Under a trolley, a driven pinion rolls along a rack on the inner side of a rail. A guard must keep fingers out of the mesh from above and along the rail, with no gap there over 12 mm.

Datum: the pinion's axis, and the front of the steel plate that the guard is fixed to for good. That plate is 110 mm square, and the pinion comes through it.
- Pinion: 76 mm over the teeth, 31 to 51 mm in front of the plate.
- Rack: its teeth's tips are 34 mm below the axis; it begins 31 mm in front.
- Rail's web: 55 mm in front.
- Rail's foot: its top is 64 mm below the axis, and it runs on under the plate.
- Rail's head: its underside is 46 mm above the axis, with a 7 mm weld in the corner to the web.
- The drive, guard included, is set up or down by 1.5 mm to suit the rack.
- Dusty; 60 a year.

The guard covers three sides and the fourth is the plate itself, so it is a folded U: 2 mm DC01, laser-cut and bent twice, then welded to the plate and coated with it. A strip of the same sheet closes it below, between the plate and the rack.

The top's outer face is 42.5 mm above the axis. That leaves 2.5 mm over the teeth and 3.5 mm under the rail's head, of which the setting may use 1.5. The legs stand 84 mm apart inside, 4 mm clear of the teeth on each side. They end 29 mm below the axis, 5 mm over the rack's tips.

The top's length is the tight size. At 44 mm it ends 11 mm from the web. It reaches up beside the weld under the rail's head, so it must stay more than 7 mm away, and the brief allows no gap over 12 mm. This leaves 4 mm to the weld and 1 mm to the limit.

A plain U of that length wouldn't keep fingers out, so the hood has two things more:
- Between the plate and the rack a U has nothing under its legs. That would leave an opening 31 mm wide and 35 mm high, down to the rail's foot, and a finger could reach the mesh through it along the rail. A 2 mm strip, 28 mm wide, closes it, folded up at both ends and welded to the legs' ends and the plate. The ends are only 13 mm high, so they are bent to a radius of 2 mm. The strip's upper face lies 40 mm below the axis: the pinion still passes through with 2 mm to spare, and 3 mm stay open to the rack, 4 mm below the teeth.
- A gap of 11 mm at the web keeps the brief's limit, but a slender finger passes it. ISO 13857 asks for 100 mm between a slot that wide and the danger, and the teeth run 6 mm behind the legs' outer faces. So the legs reach 52 mm from the plate, which leaves a slot of 3 mm; up to 4 mm, 2 mm behind it are enough. Beyond the top's end they also stand up straight, slit free of the bends, as high as the top's outer face; otherwise an opening 11 mm wide would stay beside each bend, 18 mm from the teeth. Their upper corners are cut off by 5 x 5 mm, which leaves 3 mm to the weld, or 2 mm with the drive set up. With it set down, the slots there grow to 5 mm, and over the rounded bends to 8 mm; these need 10 and 20 mm behind them, and the teeth are 20 mm away. The top stays at 44 mm, for the weld.

The part in build123d (millimetres):

```python
"""Pinion hood. Its top's outer face lies on z = 0, 42.5 above the pinion's axis, and z runs down; y runs from the front of the plate toward the rail's web. The top's gap there clears the weld under the head; the legs reach further, and a strip closes the hood below, between the plate and the rack."""

import math
from build123d import *

SKIN, SKIN_R = 1.5, 6  # usual sheet and inner bend radius; the hood is thicker, but takes this radius
GAUGE = 1590
RAIL_WEB = (10, 110)
RAIL_WELD = 7  # leg of the fillets that join the web to the foot and the head
DECK_W = 1470
RACK = (24, 22, 4800)
DRIVE_X = DECK_W / 2 - 20
DRIVE_T = 10


def polygon(points):
    return Face(Wire.make_polygon([(x, y, 0) for x, y in points]))


def slab(face, z0, z1, on=Plane.XY, mode=Mode.ADD):
    extrude(on.offset(z0) * face, amount=z1 - z0, dir=on.z_dir, mode=mode)


def flange(on, a, b, angle, leg, t=SKIN, r=SKIN_R, slant=0):
    """Bends a flange from the edge a to b of a sheet that lies on that plane, left of the edge. leg: its length, or (at a, at b); slant: how far its end at a leans in."""
    a, b = on.from_local_coords((*a, 0)), on.from_local_coords((*b, 0))
    way = (b - a).normalized()
    hinge = Axis(a + on.z_dir * (t + r if angle > 0 else -r), way * -math.copysign(1, angle))
    add(Solid.revolve(Face(Wire.make_polygon([a, b, b + on.z_dir * t, a + on.z_dir * t])), abs(angle), hinge))
    out, (at_a, at_b) = way.cross(on.z_dir), leg if isinstance(leg, tuple) else (leg, leg)
    add(Solid.extrude(Face(Wire.make_polygon([a, a + out * at_a + way * slant, b + out * at_b, b])), on.z_dir * t).rotate(hinge, abs(angle)))


PINION_AT = GAUGE / 2 - RAIL_WEB[0] / 2 - RACK[0] - DRIVE_X  # from the gearbox's flange, which lies 2 * DRIVE_T behind the plate's front
HOOD_T = 2
HOOD_FLAT = 72
HOOD_LEG = 63.5
HOOD_GAP = RAIL_WELD + 4  # from the top to the web
LEG_GAP = 3  # from the legs to the web; too narrow for a finger
LEG_CUT = 5  # off the legs' upper corners, to clear the weld
SLIT = (1, 10)  # width and depth; it frees the legs' ends from the bends
STRIP_W = 28
STRIP_LOW = 84.5  # the strip's lower face; its upper one is 40 below the pinion's axis
STRIP_R = 2  # its ends are too short for the usual radius
STRIP = Plane((0, 0, STRIP_LOW), x_dir=(-1, 0, 0), z_dir=(0, 0, -1))

x, y = HOOD_FLAT / 2, PINION_AT + RACK[0] - HOOD_GAP - 2 * DRIVE_T
inside, end, low = x + SKIN_R, y + HOOD_GAP - LEG_GAP, HOOD_T + SKIN_R + HOOD_LEG  # the legs' inner faces, their edges at the web and their lower ends
strip_x, strip_leg = inside - STRIP_R, STRIP_LOW - low - HOOD_T - STRIP_R
with BuildPart() as hood:
    slab(polygon([(-x, 0), (x, 0), (x, y), (-x, y)]), 0, HOOD_T)
    flange(Plane.XY, (x, 0), (x, y), 90, HOOD_LEG, HOOD_T)
    flange(Plane.XY, (-x, y), (-x, 0), 90, HOOD_LEG, HOOD_T)
    for way in (-1, 1):  # beyond the top the legs stand up straight
        slab(polygon([(y + SLIT[0], 0), (end - LEG_CUT, 0), (end, LEG_CUT), (end, low), (y, low), (y, SLIT[1]), (y + SLIT[0], SLIT[1])]), way * inside, way * (inside + HOOD_T), Plane.YZ)
    slab(polygon([(-strip_x, 0), (strip_x, 0), (strip_x, STRIP_W), (-strip_x, STRIP_W)]), 0, HOOD_T, STRIP)
    flange(STRIP, (strip_x, 0), (strip_x, STRIP_W), 90, strip_leg, HOOD_T, STRIP_R)
    flange(STRIP, (-strip_x, STRIP_W), (-strip_x, 0), 90, strip_leg, HOOD_T, STRIP_R)

result = hood.part
```
